Where a lift's return cord leaves its spool it turns through a right angle. The part that guides it there also has to keep the cord from spilling off the spool when it goes slack.

Datum: a fixed, hardened 4 mm rod, on which the part turns.
- The spool's axis is parallel, 34.9 mm away. The cord lies there in a groove 9 mm wide, between flanges of 30 mm radius, on a core of 26 mm radius.
- The part is centred on that groove. Collars on the rod stand 3.7 mm to either side of its middle.
- The cord is 1 mm thick, runs at up to 0.55 m/s for about 2 s at a time, and pulls with 78 N at stall.
- From the part it runs to a spring's eye on the lift, 33 mm to one side of the groove's middle. With the lift home that eye is only 80 mm away, so the cord leaves 22 degrees aslant; with the lift out it leaves almost straight.

Nobody will oil it. Two a year.

It has to run dry on a steel rod, so I turn it from acetal. The cord's right angle loads it with 1.41 x 78 = 110 N. On the 4.1 mm bore, 6.4 mm long between its lead-ins, that is 110 / (4 x 6.4) = 4.3 MPa, and only at stall.

The length is 7 mm: 0.2 mm of play at each collar, and 1 mm to each flange of the spool. The diameter is 13 mm. The rim then reaches 1.6 mm in between the flanges and stays 1.4 mm above the wound cord. A loose turn has little room to climb out.

The groove is 4 mm wide with a round floor, and 2.5 mm deep, so the cord stays in it when slack. Its floor is 8 mm across, which leaves almost 2 mm of wall over the rod.

Both edges of the groove are rounded to a 0.4 mm radius, because with the lift home the cord rubs on one of them. On the 4.7 mm from where it leaves the floor to the rim it strays 4.7 x 33 / 80 = 1.9 mm sideways, and between sharp edges the groove would give it 1.5 mm. It still leans on the edge there, but on a smooth round. The groove's sides are straight for only 2.5 - 2 = 0.5 mm above the round floor, and 0.4 mm fits on that.

The model, in build123d:

```python
"""Cord roller."""

from build123d import *

lead_in = 0.3
cord_roller_d, cord_roller_root, cord_roller_l, cord_roller_bore, cord_groove, cord_groove_edge = 13, 8, 7, 4.1, 4, 0.4
CUT = Mode.SUBTRACT


def outline(corners, plane=Plane.XY):
    """A polygon; a third number rounds that corner."""
    with BuildSketch(plane) as sketch:
        Polygon(*[c[:2] for c in corners], align=None)
        for x, y, r in (c for c in corners if len(c) == 3):
            fillet(sketch.vertices().sort_by_distance((x, y, 0))[0], r)
    return sketch.sketch


def profile(corners):
    """Half of a section through the z axis, as (radius, z)."""
    return outline(corners, Plane.XZ)


def bore(d, start, end):
    """The half section of a bore along z, with a lead-in at both mouths."""
    r = d / 2
    return profile([(0, start), (r + lead_in, start), (r, start + lead_in), (r, end - lead_in), (r + lead_in, end), (0, end)])


with BuildPart() as roller:
    Cylinder(cord_roller_d / 2, cord_roller_l)
    with BuildSketch(Plane.XZ):
        with Locations((cord_roller_root / 2 + cord_groove, 0)):
            SlotCenterToCenter(cord_groove, cord_groove)
    revolve(axis=Axis.Z, mode=CUT)
    rims = roller.edges().filter_by(GeomType.CIRCLE).group_by(SortBy.RADIUS)[-1].sort_by(Axis.Z)
    fillet(rims[1:-1], cord_groove_edge)  # the groove's two edges, on which the slanting cord leans with the lift home
    revolve(bore(cord_roller_bore, -cord_roller_l / 2, cord_roller_l / 2), Axis.Z, mode=CUT)

result = roller.part
```
